- Keeps the blades of a 140 g aircraft off a flat wall at its right side when it drifts in at 1 m/s (0.07 J).
- Datum: the front right rotor's axis; x to the right, y to the tail, z from the floor. Right is as seen by someone who faces the nose.
- The rotor is 58 mm in radius. Its blades come down to z 51.4.
- Mount: a round neck, 13.6 mm across, from z 41.2 to 44.5. Above it a round cover, 17.2 mm across, goes up to z 47.7.
- The neck has a pocket 2.66 mm wide and 2.1 deep on its outer side, 34° forward of +x.
- Fitted and removed by hand along that direction, without tools and with the rotor in place.
- 200,000 a year.

A bump should bend this part and not break it, so I mould it in polypropylene. The rail runs under the disc, where its top stays about 3.5 mm below the blades. Then it curves outward and aft until it stands 78 mm to the right of the axis, 20 mm beyond the blade tips. It rises toward its free end, once clear of the disc. Its section is 3.4 × 3.2 mm, a little less at the end, and a brace 2.4 mm square makes a triangle with it.

The bump sets the reach and the sections. In polypropylene of 1300 MPa the rail and brace give about 1.5 N/mm where they meet the wall, on a rigid mount, until the brace buckles at a push of 16.4 N. That is after 11 mm, and by then they have taken ½ × 16.4 × 11 = 90 N·mm, or 0.09 J. The clip and the loop give too, but a quarter of that stiffness would still take the 0.07 J: in 20 mm it takes ½ × 0.375 × 20² = 75 N·mm, at a push of only 7.5 N. A rail 2.6 mm wide that stands 9.6 mm beyond the tips, with a brace of 1.8 × 2 mm, would give about 0.7 N/mm and take only ½ × 0.7 × 9.6² = 32 N·mm, or 0.03 J, before the blades touch.

On a rigid mount the wall's push comes to √(2 × 1.5 × 70) = 14.5 N, and the brace carries about 1.4 times that, 20 N. Between firm ends it buckles at 23 N, which is the push of 16.4 N; at 2 mm high it would buckle at 14 N.

The mount is a C-shaped clip, 3 mm high, open toward the body. Its arms wrap 113° each way, so the mouth catches the neck by 0.55 mm a side. A key of 2 × 2.6 mm enters the pocket and stops the guard from turning. A loop round the cover joins the rail to the clip, and is open on the same side, so the guard pulls straight off under the rotor.

The mould's parting follows the rising rail and steps down to the clip.

The part in CadQuery (millimetres):

```python
"""Right guard."""

import cadquery as cq
from math import asin, cos, degrees, radians, sin, sqrt, tan

draft = 1.0
heading = -34
cover_r = 8.6
neck_r = 6.8
guard_z, guard_rise_from, guard_rise_r = 46, 21, 135
guard_rail = [(19.5, 2), (42.4, 12), (60.5, 24), (72, 34.5), (76, 44.5), (73, 55), (68, 69.5), (63, 81)]  # stands 20 beyond the blade tips, as travel for a bump
guard_brace = [(13, 15.7), (33.2, 29), (52.2, 41.5), (72.7, 55)]
guard_sleeves = [(0, 0.05), (0.62, 0.79)]  # swellings of the rail at its root and at the brace, as shares of its length
loop_heading, loop_reach, loop_r, loop_width, loop_z = 28, 8.5, 11.6, 2.5, (43.8, 47.8)
collar_z, collar_r, collar_wrap = (41.3, 44.3), 10.6, 113  # the clip opens toward the body and catches 0.55 a side
guard_key = (2, 2.6)  # depth and width of the key that keeps the guard from turning
clip_web = [(-9.1, 8.9), (-2.5, 7.6), (2, 10), (-8.3, 12.6)]  # closes the loop on the clip, along the arm


def lean(height, angle=draft):
    return abs(height) * tan(radians(angle))


def polar(r, angle, x=0.0, y=0.0):
    return x + r * cos(radians(angle)), y + r * sin(radians(angle))


def turn(body, angle):
    return body.rotate((0, 0, 0), (0, 0, 1), angle)


def guard_height(y):
    """The guard rises on an arc toward its free end."""
    return guard_z + guard_rise_r - sqrt(guard_rise_r ** 2 - max(y - guard_rise_from, 0) ** 2)


def rail(points, sizes, span=(0, 1)):
    """Eight-sided upright sections (width, height) along a path in plan, or along a span of it, lofted."""
    points = [cq.Vector(p) for p in points]
    path = cq.Edge.makeSpline(points) if len(points) > 2 else cq.Edge.makeLine(*points)
    sections = []
    for k, (width, high) in enumerate(sizes):
        along = span[0] + (span[1] - span[0]) * k / (len(sizes) - 1)
        at, way = path.positionAt(along), path.tangentAt(along)
        w, h, c = width / 2, high / 2, 0.2 * min(width, high)
        plane = cq.Plane((at.x, at.y, guard_height(at.y)), (-way.y, way.x, 0), (way.x, way.y, 0))
        corners = [(w, c - h), (w, h - c), (w - c, h), (c - w, h), (-w, h - c), (-w, c - h), (c - w, -h), (w - c, -h)]
        sections.append(cq.Workplane(plane).polyline(corners).close().val())
    return cq.Workplane(obj=cq.Solid.makeLoft(sections))


def loop_plan(z, grow):
    """The root loop's opening, along X: it hugs the gear cover and widens into an eye."""
    r = cover_r + 0.2
    side = 90 + degrees(asin((loop_r - r) / loop_reach))
    near, far = r + grow, loop_r + grow
    return (
        cq.Workplane("XY", origin=(0, 0, z))
        .moveTo(*polar(near, -side))
        .lineTo(*polar(far, -side, loop_reach))
        .threePointArc((loop_reach + far, 0), polar(far, side, loop_reach))
        .lineTo(*polar(near, side))
        .threePointArc((-near, 0), polar(near, -side))
        .close()
        .val()
    )


def loop(*levels):
    """The loop's plan through levels (z, growth): drafts and chamfers."""
    body = cq.Solid.makeLoft([loop_plan(z, grow) for z, grow in levels], True)
    return turn(cq.Workplane(obj=body), loop_heading)


end, before = cq.Vector(guard_rail[-1]), cq.Vector(guard_rail[-2])
way = (end - before).normalized()

frame = loop(
    (loop_z[0], loop_width - 0.4),
    (loop_z[0] + 0.4, loop_width - 0.04),
    (guard_z, loop_width),
    (loop_z[1] - 0.4, loop_width - 0.04),
    (loop_z[1], loop_width - 0.4),
)
frame = frame.union(rail(guard_rail, [(3.4, 3.2)] * 9 + [(3.4, 3)] * 4 + [(3.3, 2.6)] * 4))
frame = frame.union(rail(guard_brace, [(2.4, 2.4)] * 9))
frame = frame.union(rail([end - way * 4, end + way * 3.5], [(2, 2), (4, 3.2), (4.6, 3.4), (4.2, 3.2), (2, 2)]))
for span in guard_sleeves:
    frame = frame.union(rail(guard_rail, [(2.8, 2.2), (4.1, 3.8), (4.1, 3.8), (4.1, 3.8), (4.1, 3.8), (2.8, 2.2)], span))
frame = frame.cut(loop((loop_z[0] - 1, 0.02), (collar_z[1], 0), (loop_z[1] + 1, 0.06)))

# The clip, with a mouth that passes the gear cover, so the guard pulls off under the rotor
mouth = (
    cq.Workplane("XY")
    .box(2 * loop_r - 1.2, loop_r + 1 + cover_r + 0.2, loop_z[1] - loop_z[0] + 2, centered=False)
    .translate((-2 * loop_r, -loop_r - 1, loop_z[0] - 1))
)
frame = frame.cut(turn(mouth, heading))

collar_height = collar_z[1] - collar_z[0]
collar = (
    cq.Workplane("XZ")
    .polyline([
        (neck_r - 0.01, collar_z[0]),
        (collar_r - lean(collar_height), collar_z[0]),
        (collar_r, collar_z[1]),
        (neck_r - 0.01, collar_z[1]),
    ])
    .close()
    .revolve(2 * collar_wrap, (0, 0, 0), (0, 1, 0))
)
frame = frame.union(turn(collar, heading - collar_wrap))

web = (
    cq.Workplane("XY", origin=(0, 0, collar_z[1]))
    .polyline(clip_web)
    .close()
    .extrude(-collar_height, taper=draft)
)
frame = frame.union(turn(web, heading))

key = (
    cq.Workplane("XY", origin=(neck_r + (1 - guard_key[0]) / 2, 0, collar_z[1]))
    .placeSketch(cq.Sketch().rect(guard_key[0] + 1, guard_key[1]).vertices().fillet(0.4))
    .extrude(-collar_height, taper=0.6)
)
frame = frame.union(turn(key, heading))

result = frame
```
